In a lathe chuck, this nut joins the hydraulic cylinder's draw tube to a sliding plunger. The fitter turns it from the front to set the stroke, and it must then keep its setting.

Datum: the front face of the retaining ring that holds the nut in. The ring is 12 thick with a 66.2 bore, chamfered 0.5, and pulls against the nut with 23 kN. In front of it the plunger has a recess 70.4 in diameter and 4.1 deep, then one of 66.4 up to 10.4 from the datum, then a 56.4 bore through which a tube wrench comes. The draw tube has a male M60 x 2 thread, 15 long, and enters from behind. A 5 mm sprung ball in the ring presses inward on the nut, 6 behind the datum. Bar of 45 mm passes through. Quantity: 600 a year.

The nut turns only during set-up and is lightly stressed, so C45 will do, turned from thick tube and blackened.

The collar is 70 across and 4 thick. It bears on the ring outside the ring's chamfered bore, on about 302 mm², so 23 kN gives 76 MPa. Behind it the nut is 66 outside and 60 at the thread: 594 mm² of wall, less about 30 for the dimples, or 41 MPa.

The M60 x 2 thread is 15 long and runs out into a 60.5 relief. In front of that a lip closes in to 52, which leaves room for the bar and gives the wrench something to hold. Four slots, 9 wide and 4.5 deep, cut right through this lip, which takes none of the pull.

Twelve dimples round the outside take the ball. With a 2 mm pitch, each click moves the setting by 0.17 mm.

The part in build123d (millimetres):

```python
"""Draw nut."""

from math import radians, tan
from build123d import *

EDGE = 0.5
RING_T = 12
NUT_D = 66
NUT_FRONT = 10
COLLAR_D = 70
COLLAR_T = 4
DRAW_M = 60
DRAW_L = 15
DRAW_RELIEF_D = 60.5
DRAW_RELIEF_L = 3
WRENCH_W, WRENCH_DEEP = 9, 4.5
DIMPLES, DIMPLE_D, DIMPLE_SUNK, DRILL_POINT, DETENT_Z = 12, 3.5, 0.2, 118, -RING_T / 2
DIMPLE_DEEP = DIMPLE_SUNK + DIMPLE_D / 2 / tan(radians(DRILL_POINT / 2))
THROUGH_D = 52

r, run_out = NUT_D / 2, DRAW_L - RING_T
with BuildPart() as nut:
    with BuildSketch(Plane.XZ):
        Polygon((THROUGH_D / 2 + EDGE, NUT_FRONT), (r - EDGE, NUT_FRONT), (r, NUT_FRONT - EDGE), (r, COLLAR_T), (COLLAR_D / 2 - EDGE, COLLAR_T), (COLLAR_D / 2, COLLAR_T - EDGE), (COLLAR_D / 2, 0), (r, 0),
                (r, EDGE - RING_T), (r - EDGE, -RING_T), (DRAW_M / 2 + EDGE, -RING_T), (DRAW_M / 2, EDGE - RING_T), (DRAW_M / 2, run_out), (DRAW_RELIEF_D / 2, run_out),
                (DRAW_RELIEF_D / 2, run_out + DRAW_RELIEF_L), (THROUGH_D / 2, run_out + DRAW_RELIEF_L), (THROUGH_D / 2, NUT_FRONT - EDGE), align=None)
    revolve(axis=Axis.Z)
    with BuildSketch(Plane.XY.offset(NUT_FRONT)):  # for the tube wrench
        Rectangle(COLLAR_D, WRENCH_W)
        Rectangle(WRENCH_W, COLLAR_D)
    extrude(amount=-WRENCH_DEEP, mode=Mode.SUBTRACT)
    with Locations((0, 0, DETENT_Z)), PolarLocations(r - DIMPLE_SUNK, DIMPLES), Locations(Rot(0, -90, 0)):
        Cone(DIMPLE_D / 2, 0, DIMPLE_DEEP - DIMPLE_SUNK, align=(Align.CENTER, Align.CENTER, Align.MIN), mode=Mode.SUBTRACT)
        Cylinder(DIMPLE_D / 2, DIMPLE_SUNK, align=(Align.CENTER, Align.CENTER, Align.MAX), mode=Mode.SUBTRACT)

result = nut.part
```
